Two angular contact bearings on a hollow motor shaft must be clamped against a shoulder by their inner rings. The shaft turns at up to 3,600 rpm, and the drive's thrust reaches 510 N either way on top of the clamping force. Measured back from the bearing's face, the shaft has an M50×1.5 thread from 1 to 12 mm. The inner ring is 57 mm across at that face; the outer ring begins just beyond and stands still. The clamping piece runs inside a fixed 64 mm bore. It is tightened on the bench, before the shaft goes into its housing, and must then hold for the bearings' life. The yearly need is 200.

A standard M50 slotted nut is 70 mm across and will not enter the 64 mm bore, so this one is made. At 62 mm it clears the bore by 1 mm all round.

Only the inner ring may be touched. A 56 mm nose stands 1 mm proud, inside the ring's 57 mm, and the rest of the face falls back from the outer ring. Nose and thread are turned in one chucking: if the nose were out of square to the thread, it would tilt the rings. The back is faced after parting off.

The 10 mm length gives six turns of thread, ample for 510 N and the clamping force. C45 matches the shaft. Two 4 mm holes, 3 mm deep in the rim, take a pin spanner, which has free access on the bench. Threadlocker secures it.

The model, in FreeCAD:

```python
"""X rotor locknut."""

import FreeCAD as App
import Part
from FreeCAD import Vector

SIDES = (1, -1)
X_THRUST_BEARING = (50, 72, 12)
X_NUT_FLANGE_D = 62
X_LOCKNUT_T = 10
DRILL_POINT = 0.182  # height of a 140 degree point over its diameter
OVERRUN = 1  # drill length outside the surface


def half_section(points):
    """(radius, z) points, ready to revolve about Z."""
    corners = [Vector(r, 0, z) for r, z in points]
    return Part.Face(Part.makePolygon([*corners, corners[0]]))


def hole_form(d, point, into, depth):
    shank = Part.makeCylinder(d / 2, depth + OVERRUN, point - into * OVERRUN, into)
    tip = Part.makeCone(d / 2, 0, d * DRILL_POINT, point + into * depth, into)
    return shank.fuse(tip)


X_LOCKNUT_NOSE = 56
X_LOCKNUT_HOLES = {f"spanner {k}": (4, Vector(s * X_NUT_FLANGE_D / 2, 0, 4.5), Vector(-s, 0, 0), 3) for k, s in enumerate(SIDES, 1)}


def x_locknut_outside():
    """(radius, z) from the nose, which bears on the inner ring at z = X_LOCKNUT_T, to the back at z = 0."""
    outer, nose = X_NUT_FLANGE_D / 2, X_LOCKNUT_NOSE / 2
    return [(nose, X_LOCKNUT_T), (nose, X_LOCKNUT_T - 1), (outer, X_LOCKNUT_T - 1.5), (outer, 0)]


bore = X_THRUST_BEARING[0] / 2
profile = half_section([(bore, X_LOCKNUT_T), *x_locknut_outside(), (bore, 0)])
part = profile.revolve(Vector(0, 0, 0), Vector(0, 0, 1), 360)
for hole in X_LOCKNUT_HOLES.values():
    part = part.cut(hole_form(*hole))

result = part.removeSplitter()
Part.show(result)
```
